This is the right half of a toy kitten's space helmet. It holds a clear visor and a face, carries an ear and turns on the neck. Datum: the head's centre, with x to the left, y to the tail and z up. The halves meet at x = 0.

- Left half: posts 4.7 mm across, piloted for 2.3 × 8 screws, end at x = 13, 14 and 20, at (y, z) = (22, 30), (35.5, 9) and (0.5, -22).
- Neck: axis 40° forward of upright; a 16.3 mm bore in a plate 25.3 to 28.4 mm below the centre. Wires pass through.
- Collar round the neck: inner radius 41.3 mm, 25.1 mm down.
- Visor: outer radius 45.45 mm. The face's ring behind it has its back 4.7 mm ahead of the centre, on an axis tilted up 15°.
- Ear tongue: y 9.5 to 11, z 20 to 30, inward to x = -16.7. Lamp: 3 mm, at (13.2, 34.6).
- Loads: 70 N on the ear; 850 mm drop at 0.4 kg.
- 100,000 a year.

The visor sets the size. Its 45.45 mm radius needs an inside of 45.6 mm, and a 1.4 mm wall makes the ball 47 mm, which clears the collar. I mould it in ABS, drawn along x. The front opening is therefore cut by a cylinder that runs along x with 2° of draft, and no slide is needed. A bead stands 1 mm proud round it. Inside, a ledge reaches in 2.2 mm and backs the face's ring, so ring and visor are trapped under the rim.

Half of a 16 mm spigot runs in the neck's bore. A 20.6 mm flange below the plate keeps the head on when an ear is pulled, and two ribs carry that pull from the neck out to the round wall. The spigot is bored to 13.2 mm for the wires.

Three tubes cross the seam to meet the left half's posts, and the screw heads lie deep inside them. The ear's tongue enters a 1.7 mm slot beside a rib, which gives it a face to be bonded to.

CAD program (FreeCAD, mm):

```python
"""Helmet right."""

import math
import FreeCAD as App
import Part
from FreeCAD import Vector

WALL = 1.4
DRAFT, RIB_DRAFT = 1, 0.6
CLEARANCE, COUNTERBORE = 2.6, 5.0
BOSS_D, TUBE_D, TUBE_FLOOR, BOSS_SPIGOT = 4.7, 7, 1.4, 1.0
ROOT = 0.5
NECK_TILT = 40
HELMET_R, BEAD_R, BEAD_W = 47, 48, 4.6
OPENING_AT, OPENING_R, OPENING_DRAFT = (-68.5, 4), 57, 2  # from the head's centre
VISOR_TILT = 15
VISOR_BASE = 6
FACE_FLANGE = 1.3
HELMET_FLOOR = -24.5
BEARING_TOP = -25.3
SPIGOT_D = 16
LEVER = (-28.65, -31.3)
FLOOR_RIBS = (7.6, 3, 12)
HELMET_SCREWS = [(22, 30), (35.5, 9), (0.5, -22)]  # on the right side
DISC_D, DISC_ANGLE, DISC_SEAT = 21, 10, 47.3
EAR_Y = 11
EAR_TONGUE, EAR_LAMP = (20, 30, 16.5), (13.2, 34.6, 25)


def tan(degrees):
    return math.tan(math.radians(degrees))


def frame(origin, x_dir, z_dir):
    return App.Placement(origin, App.Rotation(x_dir, z_dir.cross(x_dir), z_dir, "ZXY"))


def raised(plane, distance):
    """The plane, moved along its normal."""
    return plane * App.Placement(Vector(0, 0, distance), App.Rotation())


YZ = frame(Vector(0, 0, 0), Vector(0, 1, 0), Vector(1, 0, 0))
NECK_AXIS = App.Placement(Vector(0, 0, 0), App.Rotation(Vector(1, 0, 0), NECK_TILT))  # about the head's centre
VISOR = App.Placement(Vector(0, 0, 0), App.Rotation(Vector(1, 0, 0), 90 - VISOR_TILT))
DISC = raised(frame(Vector(0, 0, 0), Vector(0, 0, 1),
                    Vector(math.cos(math.radians(DISC_ANGLE)), math.sin(math.radians(DISC_ANGLE)), 0)), DISC_SEAT)


def outline(plane, points):
    """A closed wire through points given in the plane's frame."""
    return Part.makePolygon([plane.multVec(Vector(*p)) for p in [*points, points[0]]])


def spun(plane, *steps):
    """A round shape about the plane's normal, through steps (height, diameter)."""
    points = [(0, 0, steps[0][0]), *((0, d / 2, h) for h, d in steps), (0, 0, steps[-1][0])]
    return Part.Face(outline(plane, points)).revolve(plane.Base, plane.Rotation.multVec(Vector(0, 0, 1)), 360)


def rod(at, *steps):
    """A round shape along x at (y, z), through steps (x, diameter)."""
    return spun(App.Placement(Vector(0, *at), YZ.Rotation), *steps)


def drafted(d, start, end, draft=RIB_DRAFT):
    """The two steps of a boss or bore that is d across at its start and widens toward its end."""
    return (start, d), (end, d + 2 * abs(end - start) * tan(draft))


def block(x0, x1, y0, y1, z0, z1):
    return Part.makeBox(x1 - x0, y1 - y0, z1 - z0, Vector(x0, y0, z0))


def oblong(plane, u0, u1, v0, v1):
    return outline(plane, [(u0, v0, 0), (u1, v0, 0), (u1, v1, 0), (u0, v1, 0)])


def prism(u0, u1, v0, v1, start, end, draft=RIB_DRAFT, plane=YZ):
    """An oblong in the plane, carried from start to end; it widens by the draft on its way."""
    wider = abs(end - start) * tan(draft)
    return Part.makeLoft([oblong(raised(plane, start), u0, u1, v0, v1),
                          oblong(raised(plane, end), u0 - wider, u1 + wider, v0 - wider, v1 + wider)], True, True)


def beneath(plane, draft):
    """All that lies under a plane which holds the x axis; toward +x its face falls by the draft."""
    side = outline(plane, [(-20, 150, 20 * tan(draft)), (80, 150, -80 * tan(draft)), (80, 150, -200), (-20, 150, -200)])
    return Part.Face(side).extrude(plane.Rotation.multVec(Vector(0, -300, 0)))


def ball(radius):
    """A sphere with its seam on the far side of the parting plane."""
    sphere = Part.makeSphere(radius)
    pole = Vector(0, math.cos(math.radians(170)), math.sin(math.radians(170)))
    sphere.Placement = frame(Vector(0, 0, 0), Vector(-1, 0, 0), pole)
    return sphere


def screw_tube(at, joint, top):
    """The tube in which a screw's head lies, from just past the joint up to the wall, and its stepped bore."""
    tube = rod(at, *drafted(TUBE_D, joint - BOSS_SPIGOT, top))
    bore = rod(at, (joint - BOSS_SPIGOT - 1, BOSS_D + 0.4), (joint, BOSS_D + 0.15), (joint, CLEARANCE),
               (joint + TUBE_FLOOR, CLEARANCE), *drafted(COUNTERBORE, joint + TUBE_FLOOR, top + 1))
    return tube, bore


def real_edges(shape):
    return [e for e in shape.Edges if not e.Degenerated]


def along(edge):
    """The start, middle and end of an edge."""
    first, last = edge.FirstParameter, edge.LastParameter
    return [edge.valueAt(t) for t in (first, (first + last) / 2, last)]


def roots(shell, before):
    """The edges in which ribs or posts meet a shell's wall; those beyond its parting are left out."""
    old = Part.Compound([e for shape in before for e in real_edges(shape)])
    return [e for e in real_edges(shell)
            if 0 <= along(e)[1].x <= 60 and old.distToShape(Part.Vertex(along(e)[1]))[0] > 1e-3]


def rim_of(shell, at):
    """Where the flat wall that lies nearest to a point meets the rest of a half shell."""
    walls = [f for f in shell.Faces if isinstance(f.Surface, Part.Plane)]
    wall = min(walls, key=lambda f: f.distToShape(Part.Vertex(at))[0])
    return [e for e in real_edges(wall) if 1 <= along(e)[1].x <= 60]


def neck_ribs(floor, across, height, slope):
    """Two ribs on a flat floor, which carry a pull on the head from the neck out to the round wall."""
    side = floor * YZ
    ribs = []
    for u in (-across, across):
        ends = []
        for x in (-1, 48):
            half = 0.4 + (x + 1) * tan(RIB_DRAFT)
            ends.append(oblong(raised(side, x), u - half, u + half, -2, height + x * tan(slope)))
        ribs.append(Part.makeLoft(ends, True, True))
    return ribs


def opening(grow=0, draft=OPENING_DRAFT):
    return rod(OPENING_AT, (-5, 2 * (OPENING_R + grow - 5 * tan(draft))), (55, 2 * (OPENING_R + grow + 55 * tan(draft))))


def helmet_joint(at):
    wall = math.sqrt((HELMET_R - WALL) ** 2 - math.hypot(*at) ** 2)
    return round(wall / 2)


def helmet_body(inset=0):
    """Half a ball on a flat floor, with room past the parting plane for the screw tubes."""
    stubs = [rod(at, (-helmet_joint(at) - BOSS_SPIGOT - 0.5 - inset, TUBE_D + 1.6 + inset), (1, TUBE_D + 1.6 + inset))
             for at in HELMET_SCREWS]
    beyond = block(-60, -0.4 * inset, -60, 60, -60, 60).cut(stubs)
    return ball(HELMET_R - inset).cut([beneath(raised(NECK_AXIS, HELMET_FLOOR + inset), -DRAFT), beyond])


def neck_bore():
    return spun(NECK_AXIS, (LEVER[1] - 8, SPIGOT_D - 2 * WALL), (HELMET_FLOOR + 4, SPIGOT_D - 2 * WALL))


def button(plane, d, rim, crown, draft):
    """A round button on the plane: a drafted rim and a domed top."""
    r = d / 2 - rim * tan(draft)
    dome = (r ** 2 + (crown - rim) ** 2) / (2 * (crown - rim))
    half = math.asin(r / dome) / 2
    top, tip = Vector(r, 0, rim), Vector(0, 0, crown)
    middle = Vector(dome * math.sin(half), 0, crown - dome * (1 - math.cos(half)))
    profile = Part.Wire([Part.makeLine(tip, Vector(0, 0, 0)),
                         Part.makeLine(Vector(0, 0, 0), Vector(d / 2, 0, 0)),
                         Part.makeLine(Vector(d / 2, 0, 0), top),
                         Part.Arc(top, middle, tip).toShape()])
    solid = Part.Face(profile).revolve(Vector(0, 0, 0), Vector(0, 0, 1), 360)
    return solid.transformed(plane.toMatrix())


def helmet_half():
    half, inner = block(0, 60, -60, 60, -60, 60), HELMET_R - WALL
    posts = [screw_tube(at, -helmet_joint(at), 48) for at in HELMET_SCREWS]
    seat = VISOR_BASE - FACE_FLANGE - 0.1
    low, high, deep = EAR_TONGUE

    bead = ball(BEAD_R).common(half)
    bead = bead.common(opening(BEAD_W + 2 * tan(OPENING_DRAFT) * 22, -OPENING_DRAFT))
    bead = bead.cut(ball(HELMET_R - 0.8))

    # all inner features
    room = helmet_body(WALL)
    room = room.makeFillet(WALL / 2, rim_of(room, NECK_AXIS.multVec(Vector(20, 0, HELMET_FLOOR + WALL))))
    room = room.fuse(spun(DISC, (-5, DISC_D - 1.2), (-0.2, DISC_D - 3.6))).removeSplitter()
    room = room.makeFillet(WALL / 2, rim_of(room, DISC.Base))
    inside = [*(tube for tube, _ in posts), *neck_ribs(raised(NECK_AXIS, HELMET_FLOOR + WALL), *FLOOR_RIBS),
              prism(EAR_Y - 3, EAR_Y - 1.7, low, high, deep + 1, 48),  # the ear's tongue is bonded to it
              rod(EAR_LAMP[:2], *drafted(6.2, EAR_LAMP[2] - 4, 48))]
    before = [room, *inside]
    room = room.cut(inside)
    room = room.makeFillet(ROOT, roots(room, before))
    # Backs the face's flange
    ring = spun(VISOR, (seat - 1.9, 2 * HELMET_R), (seat + 0.1, 2 * HELMET_R))
    ring = ring.cut(spun(VISOR, (seat - 2, 2 * inner + 0.2), (seat - 1.4, 2 * inner - 4.4),
                         (seat - 0.35, 2 * inner - 4.4), (seat + 0.2, 2 * inner + 0.2)))
    room = room.cut(ring)

    thrust, flange = SPIGOT_D + 4, SPIGOT_D + 4.6
    spigot = spun(NECK_AXIS, (LEVER[1], SPIGOT_D - 3), (LEVER[1] + 0.25, flange - 0.6), (LEVER[0] - 0.15, flange),
                  (LEVER[0], SPIGOT_D), (BEARING_TOP + 0.1, SPIGOT_D), (BEARING_TOP + 0.25, thrust),
                  (HELMET_FLOOR + 1, thrust)).common(half)
    shell = helmet_body().fuse([bead, button(raised(DISC, -4), DISC_D + 4.6, 5.4, 6.1, DISC_ANGLE + 5), spigot])
    shell = shell.removeSplitter().cut(room)
    shell = shell.cut(opening())
    rim = [e for e in real_edges(shell)
           if all(abs(p.Length - BEAD_R) < 0.01
                  and math.hypot(p.y - OPENING_AT[0], p.z - OPENING_AT[1]) < OPENING_R + 2 for p in along(e))]
    shell = shell.makeFillet(1.4, rim)
    shell = shell.cut([neck_bore(), *(bore for _, bore in posts)])
    shell = shell.cut([prism(*sorted((way * DISC_D / 4, way * DISC_D)), -0.4, 0.4, 1, 3, DISC_ANGLE + 5, DISC)
                       for way in (1, -1)])  # the disc's two slits
    shell = shell.cut(block(deep, 50, EAR_Y - 1.6, EAR_Y + 0.1, low - 0.1, high + 0.1))
    return shell.cut(rod(EAR_LAMP[:2], (EAR_LAMP[2] - 5, 4), (EAR_LAMP[2], 4), (EAR_LAMP[2], 3.1), (40, 3.3)))


part = helmet_half()

result = part.mirror(Vector(0, 0, 0), Vector(1, 0, 0))
Part.show(result)
```
